- The flat crown of a lantern's roof, through which the whole lantern hangs. 3,000 a year.
- Datum: centre of its upper face.
- Edges: four upright aluminium walls, 1.2 mm thick, enclose a space 114.6 mm square, and are joined to it for good.
- Hanger: two M5 threaded legs at x = ±51 mm, with nuts above and below. Together they pull up with 141 N at worst.
- Centre: an M6 screw from below holds an ornamental chimney, 50 mm across, under a cap 70 mm across.
- A 6.4 mm cord comes straight down past the cap and enters through a snap-in strain relief, which needs a 12.7 mm hole and has a 15 mm head.
- An M4 earth stud must point down inside.
- Damp place: nothing may rust or loosen.

This plate passes the lantern's weight from its walls to the hanger, so it is 3 mm thick where the walls are 1.2. The extra thickness also keeps the edge seam from melting through. It is 5052-H32 aluminium, like the walls, and laser-cut, because a plain square with holes needs no die at 3,000 a year.

It fills the 114.6 mm space. Each leg hole is 5.5 mm and leaves 3.5 mm of metal to the edge, so these holes are drilled after welding, when the seam can no longer pull them out of place. The legs stand only 6.3 mm from the walls: 70.5 × 6.3 = 444 N·mm each, which 3 mm plate carries easily.

The cord's hole lies at (44, 19), 48 mm from the centre. The cord clears the 35 mm radius of the cap, and the relief's head clears the leg's nut. The earth stud is pressed in at (−35, 0), on the far side, with room for its terminals.

The model, in FreeCAD:

```python
"""Roof top, upper face up. The origin is the centre of its lower face, so the brief's datum lies at z = TOP_T."""

import FreeCAD as App
import Part
from FreeCAD import Vector

CROWN = 58.5
ROOF_T = 1.2
TOP_T = 3
GRIP_D = 12.7
GRIP_AT = (44, 19)
STUD_D = 4
EARTH_AT = (-35, 0)
M5_CLEAR = 5.5
M6_CLEAR = 6.6
BAIL_SPAN = 102
LEGS = [(-BAIL_SPAN / 2, 0), (BAIL_SPAN / 2, 0)]

width = 2 * (CROWN - ROOF_T)


def hole(diameter, at):
    return Part.makeCylinder(diameter / 2, TOP_T + 2, Vector(at[0], at[1], -1))


plate = Part.makeBox(width, width, TOP_T, Vector(-width / 2, -width / 2, 0))
uprights = [e for e in plate.Edges if abs(e.Vertexes[0].Z - e.Vertexes[1].Z) > TOP_T / 2]
plate = plate.makeFillet(0.5, uprights)

holes = [hole(M6_CLEAR, (0, 0)), hole(GRIP_D, GRIP_AT)]
holes += [hole(M5_CLEAR, leg) for leg in LEGS]
holes.append(hole(STUD_D, EARTH_AT))

result = plate.cut(holes)
Part.show(result)
```
